The lower part of a robot vacuum's dust bin, pulled out at the tail and emptied by hand.

Axes: nose toward −y, z up from the floor, origin under the axle's middle.
- Bay: front corners x ±88, y 56.5; its sides spread by 17.3° toward the open tail. Slots in the sides, z 29.9 to 32.2, reach x ±104.8.
- Outside: belly z 10, rim radius 159. Beside the bay the chassis is cut away beyond radius 155.8, above z 28 and out to x ±117.8, for the ends of the bin's rear wall.
- A door hangs on 2 mm pins at x ±72, y 61.5, z 12.5, and seals on a front face at y 65.2.
- A lid lies at z 68.3. Its posts end at z 60, with 2.05 mm pilots at (±92.5, 92) and (±31, 133).
- A latch stem, tapering from 6.7 mm under its plate at z 70.3 to 5.9 mm at z 34, moves 2.5 mm down at (0, 143). Its spring stands at z 56.
- Carries 0.15 kg of dust; pulled with about 10 N.
- 60,000 a year.

An open box with its detail in the walls suits moulding in ABS, parted at the top. The walls are 2 mm. One slide on each side cores the holes for the hinge pins and forms the rail.

The sides follow the bay's slant with about 0.35 mm of play at the top and more below, so the bin comes free as soon as it moves. Rails 2 mm high reach x ±104.5 and carry it in the slots. The finger recess at the tail has its roof at z 34, close to the rails' height, so a pull does not tip the bin.

The mouth is 164 mm wide and starts at z 19.5. Below it the front wall carries the hinge tabs, bored 1.97 mm to grip the pins.

A walled column keeps dust away from the latch, and inside it a bush guides the stem. Four wells rise from below to z 58, so short screws reach the lid's posts.

The part in FreeCAD (millimetres):

```python
"""Bin base."""

import math
import FreeCAD as App
import Part
from FreeCAD import Vector

SIDES = (-1, 1)  # left, right
DRAFT = 0.6  # degrees
BODY_R = 159
BELLY_Z = 10
FLAT_R, CHAMFER_Z, SPLIT_Z = 135, 28, 52  # end of the flat belly, top of its chamfer, seam of chassis and top shell
BAY_Y = 56.5
BAY_X = 88
BAY_SLANT = 17.3
WING_X = 117
BIN_Y, BIN_TOP_Z, BIN_WALL, BIN_RAIL_X = 65.2, 68.3, 2, 109
BIN_WELLS, BIN_WELL_Z = [(92.5, 92), (31, 133)], 58
FIN_X, FIN_Y, FIN_Z = 104.5, (66, 103), (30, 32)  # the rails, level with the finger recess
DOOR_HALF = 85
HINGE_X = 72
HINGE_Y = 61.5
HINGE_Z = 12.5
SPRUE_Y = 108
GRIP_Z, STEM_Y, LATCH_HALF, LATCH_TRAVEL = 34, 143, 13, 2.5
BUSH_TOP_Z = 56
PIN_D = 2


def polar(r, angle, at=(0, 0)):
    return at[0] + r * math.cos(math.radians(angle)), at[1] + r * math.sin(math.radians(angle))


def poly(*corners):
    """A polygon of (x, y) or (x, y, radius), as a function of how far it is grown."""
    points = [Vector(c[0], c[1], 0) for c in corners]
    turn = math.copysign(1, sum(a.cross(b).z for a, b in zip(points, points[1:] + points[:1])))

    def wire(grow=0.0):
        bends = []
        for k, p in enumerate(points):
            a, b = (p - points[k - 1]).normalize(), (points[(k + 1) % len(points)] - p).normalize()
            p = p + Vector(a.y + b.y, -a.x - b.x, 0) * (turn * grow / (1 + a.dot(b)))
            if len(corners[k]) == 2 or not corners[k][2]:
                bends.append((p,))
                continue
            r, half = max(corners[k][2] + grow * turn * math.copysign(1, a.cross(b).z), 0.2), math.acos(a.dot(b)) / 2
            middle = p + (b - a).normalize() * (r * (1 / math.cos(half) - 1))
            bends.append((p - a * (r * math.tan(half)), middle, p + b * (r * math.tan(half))))
        edges = []
        for bend, following in zip(bends, bends[1:] + bends[:1]):
            if len(bend) > 1:
                edges.append(Part.Arc(*bend).toShape())
            edges.append(Part.LineSegment(bend[-1], following[0]).toShape())
        return Part.Wire(edges)

    return wire


def rect(x0, x1, y0, y1, r=0):
    return poly((x0, y0, r), (x1, y0, r), (x1, y1, r), (x0, y1, r))


def square(x, y, length, width, r=0):
    return rect(x - length / 2, x + length / 2, y - width / 2, y + width / 2, r)


def disc(x, y, d):
    return lambda grow=0.0: Part.Wire([Part.makeCircle(d / 2 + grow, Vector(x, y, 0))])


def discs(places, d):
    return [disc(x, y, d) for x, y in places]


def tapered(outline, z0, z1, grow=0.0, draft=DRAFT):
    """An outline drawn from z0 to z1; it narrows on the way by its draft."""
    first = outline(grow).translated(Vector(0, 0, z0))
    if not draft:
        return Part.Face(first).extrude(Vector(0, 0, z1 - z0))
    last = outline(grow - abs(z1 - z0) * math.tan(math.radians(draft))).translated(Vector(0, 0, z1))
    body = Part.makeLoft([first, last], True, True)
    faces, straight = [], False
    for face in body.Faces:
        if isinstance(face.Surface, Part.BSplineSurface) and not any(isinstance(e.Curve, Part.Circle) for e in face.Edges):
            points = [v.Point for v in face.OuterWire.OrderedVertexes]
            face = Part.Face(Part.makePolygon(points + points[:1]))  # the loft's straight sides, as true planes
            straight = True
        faces.append(face)
    return Part.Solid(Part.Shell(faces)) if straight else body


def revolved(*profile):
    """A section of (r, z) or (r, z, radius), turned about an upright axis."""
    section = Part.Face(poly(*profile)()).rotated(Vector(0, 0, 0), Vector(1, 0, 0), 90)
    return section.revolve(Vector(0, 0, 0), Vector(0, 0, 1), 360)


def mirrored(shape):
    return Part.Compound([shape]).mirror(Vector(0, 0, 0), Vector(1, 0, 0))


def pad(outlines, z0, z1, grow=0.0, draft=DRAFT, on=App.Placement(), twin=False):
    """The solids of extruded outlines; on: the plane that they lie on; twin: on the left side too."""
    outlines = outlines if isinstance(outlines, list) else [outlines]
    solids = [tapered(o, z0, z1, grow, draft).transformed(on.toMatrix()) for o in outlines]
    return solids + [mirrored(s) for s in solids if twin]


def bosses(places, d, root, tip):
    """Round posts that measure d at their tips."""
    return pad(discs(places, d), root, tip, grow=abs(tip - root) * math.tan(math.radians(DRAFT)))


ALONG_X = App.Placement(Vector(0, 0, 0), App.Rotation(Vector(1, 1, 1), 120))  # x along y, y along z, normal +x


def rear_form(t=0.0):
    """The turned form of the belly, its chamfer and the wall, t inside the skin."""
    return revolved(
        (0, BELLY_Z + t),
        (FLAT_R - t / 3, BELLY_Z + t, 8),
        (BODY_R - 0.4 - t, CHAMFER_Z + t / 2),
        (BODY_R - t + (BIN_TOP_Z - SPLIT_Z) / 90, BIN_TOP_Z),
        (0, BIN_TOP_Z),
    )


BIN_X = BAY_X + (BIN_Y - BAY_Y) * math.tan(math.radians(BAY_SLANT)) - 0.35
BIN_FAR = polar(140, 90 - BAY_SLANT, (BIN_X, BIN_Y))
BIN = poly((-BIN_X, BIN_Y), (BIN_X, BIN_Y), BIN_FAR, (-BIN_FAR[0], BIN_FAR[1]))
GRIP = poly((-36, 132.5, 6), (0, 135.5), (36, 132.5, 6), (47, 156), (47, 170), (-47, 170), (-47, 156))
COLUMN = rect(-LATCH_HALF, LATCH_HALF, 126, 170)
BIN_MOUTH_Z, LUG_Z = 19.5, HINGE_Z + 3
BIN_OPENING = rect(-DOOR_HALF + 3, DOOR_HALF - 3, 30, BIN_Y + 5)
DIMPLES = [rect(s * (HINGE_X - 6.2), s * (HINGE_X + 6.2), 70.6, 85.6) for s in SIDES]

within = tapered(disc(0, 0, 2 * (BODY_R - 0.5 - (BIN_WALL - 0.3))), 5, BIN_TOP_Z)

base = tapered(BIN, BIN_TOP_Z, 5)
(y0, y1), (z0, z1) = FIN_Y, FIN_Z
rail = poly((y0, z0 + 0.5), (y0 + 3, z0), (y1, z0), (y1, z1), (y0 + 3, z1), (y0, z1 - 0.5))
base = base.fuse(pad(rail, BIN_X - 1, FIN_X, draft=0, on=ALONG_X, twin=True))  # the rails
base = base.cut(tapered(BIN, BIN_TOP_Z, 5, -BIN_WALL).common(rear_form(BIN_WALL)))

# Finger recess, latch column and screw wells
base = base.fuse(pad(GRIP, 8, GRIP_Z + BIN_WALL, BIN_WALL))
base = base.fuse(pad(COLUMN, 8, BIN_TOP_Z, 2.4))
base = base.fuse(pad(discs(BIN_WELLS, 7), 8, BIN_WELL_Z + 2, 1.8, twin=True))
base = base.fuse(pad(DIMPLES, 8, BELLY_Z + 4.3, 1.8))
base = base.common(rear_form())
shaft = tapered(COLUMN, BIN_TOP_Z, 8, 0.3).common(rear_form(BIN_WALL))
base = base.cut(shaft.cut(tapered(GRIP, 8, GRIP_Z + BIN_WALL, BIN_WALL)))
base = base.fuse(bosses([(0, STEM_Y)], 9.6, GRIP_Z + 1, BUSH_TOP_Z))
base = base.fuse(pad(square(LATCH_HALF - 1, STEM_Y, 4.4, 2), GRIP_Z + 1, BIN_TOP_Z + BIN_WALL - LATCH_TRAVEL, twin=True))  # the latch's stops
base = base.cut(tapered(GRIP, 8, GRIP_Z).common(within))
base = base.fuse([tapered(square(s * (LATCH_HALF + 1), 146, 2.4, 28), GRIP_Z + 1, 9).common(rear_form(0.3)) for s in SIDES])

# The rear wall wraps over the chassis
wing = revolved(
    (BODY_R - 2.2, CHAMFER_Z + 0.3),
    (BODY_R - 0.4, CHAMFER_Z + 0.3),
    (BODY_R + 0.17, BIN_TOP_Z),
    (BODY_R - 2.7, BIN_TOP_Z),
).common(tapered(rect(BIN_RAIL_X - 5, WING_X, 90, 140), BIN_TOP_Z, 20))
base = base.fuse([wing, mirrored(wing)])

# Hinge tabs, and the mouth that the door shuts
tabs = [rect(HINGE_X + s * 4.6, HINGE_X + s * 7.6, HINGE_Y - 3, BIN_Y + 1.5, 0.6) for s in SIDES]
base = base.fuse(pad(tabs, LUG_Z, BELLY_Z, twin=True))
base = base.cut(pad(disc(HINGE_Y, HINGE_Z, PIN_D - 0.03), HINGE_X - 8, HINGE_X + 8, draft=0, on=ALONG_X, twin=True))
base = base.cut(pad(BIN_OPENING, BIN_TOP_Z, BIN_MOUTH_Z))
dimple = poly((70.6, 9), (85.6, 9), (85.6, BELLY_Z), (82, BELLY_Z + 2.3), (70.6, BELLY_Z + 2.3))
base = base.cut(pad(dimple, HINGE_X - 6.2, HINGE_X + 6.2, draft=0, on=ALONG_X, twin=True))
base = base.cut(pad(discs(BIN_WELLS, 7), 8, BIN_WELL_Z, twin=True))
base = base.cut(pad(discs(BIN_WELLS, 2.9), BIN_WELL_Z - 1, BIN_WELL_Z + 3, draft=0, twin=True))
base = base.cut(pad(disc(0, STEM_Y, 6.7), BUSH_TOP_Z, GRIP_Z - 1))
base = base.cut(pad(disc(0, SPRUE_Y, 6), BELLY_Z, BELLY_Z + 0.4, draft=60))  # the dimple round the gate's scar
base = base.fuse(pad(disc(0, SPRUE_Y, 3.3), BELLY_Z + 1, BELLY_Z))

result = base.removeSplitter()
Part.show(result)
```
